Spatter and dust must stay out of a cable way in a robot's forearm, where one thick cable and four thin leads come out of a round bore.

- The bore is Ø54, and 22 mm of its length is free. A plastic sleeve's end stops the part from sliding deeper.
- The torch cable, 24 thick, lies on the bore's axis. It is pushed through last, and turns in the part as the forearm rolls by ±150°.
- The leads are 5 thick. They lie 19 from the axis, at 57°, 79°, 101° and 123° from the horizontal. Their plugs are already on, and are too big for the holes.
- No tools can reach in to fix it. 400 a year.

A soft disc that holds by its own squeeze needs no fixing. I cut it from 3 mm NBR sheet with a steel-rule die; a mould would add nothing to a flat shape.

The disc is Ø54.6, so it is pressed into the Ø54 bore by 0.3 all round. The middle hole is 23.8 on the 24 cable: enough to touch it everywhere, yet light enough to let it turn. The lead holes are 4.8 on 5.

At 22° apart on a radius of 19, the lead holes stand 7.25 from centre to centre, which leaves 2.45 of rubber between them. As the plugs can't pass, the disc is slit to each hole when the leads go in, and the bore then presses the slits shut.

The model, in FreeCAD:

```python
"""Sleeve seal. Shuts the sleeve's mouth, and hugs cable and leads; it is slit to each hole as the leads go in"""

import math
import FreeCAD as App
import Part
from FreeCAD import Vector


def polar(r, angle, u=0, v=0):
    return u + r * math.cos(math.radians(angle)), v + r * math.sin(math.radians(angle))


SLEEVE_D = 54
TORCH_CABLE_D, SLEEVE_LEADS, SLEEVE_SEAL_T = 24, [polar(19, 123 - 22 * k) for k in range(4)], 3
WRIST_LEAD = 5

seal = Part.makeCylinder(SLEEVE_D / 2 + 0.3, SLEEVE_SEAL_T)
holes = [Part.makeCylinder(TORCH_CABLE_D / 2 - 0.1, SLEEVE_SEAL_T)]
for x, y in SLEEVE_LEADS:
    holes.append(Part.makeCylinder(WRIST_LEAD / 2 - 0.1, SLEEVE_SEAL_T, Vector(x, y, 0)))
seal = seal.cut(holes)

result = seal
Part.show(result)
```
